Design the fixed stop of a robot's elbow joint. It sits in one cheek of the upper arm's fork and reaches into a groove in the elbow, where a rubber buffer meets it at either end of travel. Distances are from the joint's midplane, radii from its axis.

- Cheek: aluminium casting, outer face at 85 mm, inner face at 69 mm. It may be machined to suit.
- A bearing seat of 39 mm radius is bored into the cheek from outside, to a shoulder at 76.6 mm; from there inward the bore has a radius of 37 mm. A retaining ring of 49 mm radius lies flat on the outer face.
- Groove: radii 41 to 54 mm, from 68 mm down to its floor at 54 mm. The buffers fill it up to 67.6 mm.
- The elbow is already between the cheeks when the stop is fitted.
- Load: 14 kN along the groove, either way, in a crash. The casting should see no more than about 120 MPa.
- It must come out again with hand tools.
- Make 500 a year.

The groove is 13 mm wide, so a round pin could be 12 mm at most. With 14 kN acting about 15.7 mm from its root, it would see some 1,300 MPa. A rectangular nose, 11 mm across the groove and 16 mm along it, has a modulus of 11 × 16² / 6 = 469 mm³, or about 417 with its corners rounded, and sees 14,000 × 15.7 / 417 = 530 MPa. Quenched and tempered 42CrMo4 bears that.

The nose grows out of a foot, 15 × 46 × 8 mm, let flush into the cheek so that the retaining ring can lie over it. The end of the foot passes the blow on: 14,000 / (15 × 8) = 117 MPa on the casting. Two M5 screws, 32 mm apart, stop it tipping; the one that is pulled sees about 7 kN. Their heads are sunk 5.2 mm.

The part is 30 mm long and ends 1 mm above the groove's floor. It is milled from flat bar, goes in from outside, and is blackened.

CAD program (build123d, mm):

```python
"""J3 stop pin. It reaches through the fork into the track of the elbow.

The joint's axis is z. z = 0 is the cheek's outer face, 85 mm from the joint's midplane, and z runs inward.
"""

import math
from collections import namedtuple
from build123d import *

def ring(pcd, count, start=0, centre=(0, 0)):
    """Points of a bolt circle."""
    turns = [math.radians(start + 360 * k / count) for k in range(count)]
    return [(centre[0] + pcd / 2 * math.cos(t), centre[1] + pcd / 2 * math.sin(t)) for t in turns]


def corners(u0, v0, u1, v1):
    return [(u0, v0), (u1, v0), (u1, v1), (u0, v1)]


def oblong(u0, v0, u1, v1, r):
    """Outline of a rectangle with round corners."""
    return [(u, v, r) for u, v in corners(u0 + r, v0 + r, u1 - r, v1 - r)]


LEAD_IN = 0.5
DRILL_POINT = 140
CLEAR = {3: 3.4, 4: 4.5, 5: 5.5, 6: 6.6, 8: 9, 10: 11}
COUNTERBORE = {3: 6.5, 4: 9, 5: 9.5, 6: 11}
J3_PIN = oblong(42.5, -8, 53.5, 8, 3)
J3_PIN_L = 30
J3_FOOT = oblong(42.5, -23, 57.5, 23, 4)
J3_FOOT_T = 8
J3_FOOT_SCREWS, J3_FOOT_SINK = [(50, -16), (50, 16)], 5.2
SIDES = {"+X": (1, 0, 0), "-X": (-1, 0, 0), "+Y": (0, 1, 0), "-Y": (0, -1, 0), "+Z": (0, 0, 1), "-Z": (0, 0, -1)}


def spot(side, at, level):
    """The point at a level of a side; at holds its two other coordinates."""
    place = list(at)
    place.insert("XYZ".index(side[1]), level if side[0] == "+" else -level)
    return Vector(*place)


def seat(side, at, level, x_dir=None):
    """A place on a face, with z looking out of it."""
    x_dir = x_dir or ((0, 1, 0) if side[1] == "X" else (1, 0, 0))
    return Plane(spot(side, at, level), x_dir, SIDES[side]).location


def seats(side, points, level):
    return [seat(side, at, level) for at in points]


def drawing_plane(side, level):
    """The plane on which the outlines of a side are drawn."""
    plane = {"X": Plane.YZ, "Y": Plane.XZ, "Z": Plane.XY}[side[1]]
    return Plane(spot(side, (0, 0), level), plane.x_dir, plane.z_dir)


def flank_normals(a, b):
    """The outward directions in which the flank from round a to round b touches them."""
    span = Vector(*b[:2]) - Vector(*a[:2])
    along, flank = span.normalized(), a[3] if len(a) > 3 else 0
    out = Vector(along.Y, -along.X)
    if not flank:
        lean = (a[2] - b[2]) / span.length
        return [along * lean + out * math.sqrt(1 - lean**2)] * 2
    to_a, to_b = flank - a[2], flank - b[2]
    run = (to_a**2 - to_b**2 + span.length**2) / (2 * span.length)
    centre = along * run - out * math.copysign(math.sqrt(to_a**2 - run**2), flank)
    return [centre / -to_a, (span - centre) / to_b]


def outline(rounds, inset=0):
    """The face inside an outline, drawn in by inset."""
    if len(rounds) == 1:
        return Face(Wire.make_circle(rounds[0][2] - inset, Plane((*rounds[0][:2], 0))))
    pairs = list(zip(rounds, rounds[1:] + rounds[:1]))
    normals, edges = [flank_normals(a, b) for a, b in pairs], []
    for k, (a, b) in enumerate(pairs):
        coming, (leaving, arriving) = normals[k - 1][1], normals[k]
        start, corner = (Vector(*a[:2]) + n * (a[2] - inset) for n in (coming, leaving))
        end = Vector(*b[:2]) + arriving * (b[2] - inset)
        edges.append(Edge.make_tangent_arc(start, (-coming.Y, coming.X), corner))
        edges.append(Edge.make_tangent_arc(corner, (-leaving.Y, leaving.X), end) if len(a) > 3 else Edge.make_line(corner, end))
    return Face(Wire(edges))


def prism(rounds, side, start, end, inset=0, draft=0, edge=0):
    """An outline drawn from one level of a side to another; it narrows by draft, and edge rounds its far end."""
    way = Vector(SIDES[side]) * math.copysign(1, end - start)
    face = drawing_plane(side, start) * outline(rounds, inset)
    with BuildPart() as body:
        extrude(face if face.normal_at().dot(way) > 0 else -face, abs(end - start), taper=draft)
        if edge:
            fillet(body.faces().sort_by(Axis((0, 0, 0), way))[-1].edges(), edge)
    return body.part


def spun(profile):
    """A body of revolution about z from (radius, z) corners."""
    with BuildPart() as body:
        with BuildSketch(Plane.XZ):
            Polygon(*profile, align=None)
        revolve(axis=Axis.Z)
    return body.part


def arc_slot(radius, width, first, last):
    """A slot along a circle, with the middles of its round ends at two angles."""
    with BuildSketch() as slot:
        SlotArc(Edge.make_three_point_arc(*[ring(2 * radius, 1, turn)[0] for turn in (first, (first + last) / 2, last)]), width)
    return slot.face()


Cut = namedtuple("Cut", "kind name side top floor size at extra")


def drilled(name, side, top, floor, d, points):
    return Cut("drill", name, side, top, floor, d, points, None)


def sunk(name, side, top, floor, d, points):
    return Cut("sink", name, side, top, floor, d, points, None)


def removed(cut):
    """The bodies that a feature takes away."""
    if cut.kind == "face":
        return [prism(cut.at, cut.side, cut.floor, cut.top)]
    r, depth = cut.size / 2, cut.top - cut.floor
    if cut.kind == "groove":
        return [Solid.extrude(drawing_plane(cut.side, cut.floor) * arc_slot(*cut.extra), Vector(SIDES[cut.side]) * depth)]
    point = 1 / math.tan(math.radians(DRILL_POINT / 2))
    wall = {"bore": [(r + LEAD_IN, 0), (r, -LEAD_IN), (r, -depth)], "cone": [(r, 0)]}.get(cut.kind, [(r, 0), (r, -depth)])
    if cut.kind in ("tap", "ream"):
        core, end = cut.extra[0] / 2, depth + cut.extra[1]
        wall += [(core, -depth), (core, -end), (0, -end - core * point)]
    else:
        wall += [(0, -depth - (r * point if cut.kind == "drill" else 0))]
    tool = spun([(0, 0), *wall])
    return [place * tool for place in seats(cut.side, cut.at, cut.top)]


def machine(cuts):
    """Cuts features into the part that is being built."""
    for cut in cuts:
        add(removed(cut), mode=Mode.SUBTRACT, clean=False)


J3_PIN_CUTS = [sunk("screw heads", "-Z", 0, -J3_FOOT_SINK, COUNTERBORE[5], J3_FOOT_SCREWS),
               drilled("screw holes", "-Z", -J3_FOOT_SINK, -J3_FOOT_T - 0.5, CLEAR[5], J3_FOOT_SCREWS)]

with BuildPart() as pin:
    extrude(outline(J3_FOOT), J3_FOOT_T)
    extrude(outline(J3_PIN), J3_PIN_L)
    machine(J3_PIN_CUTS)

result = pin.part
```
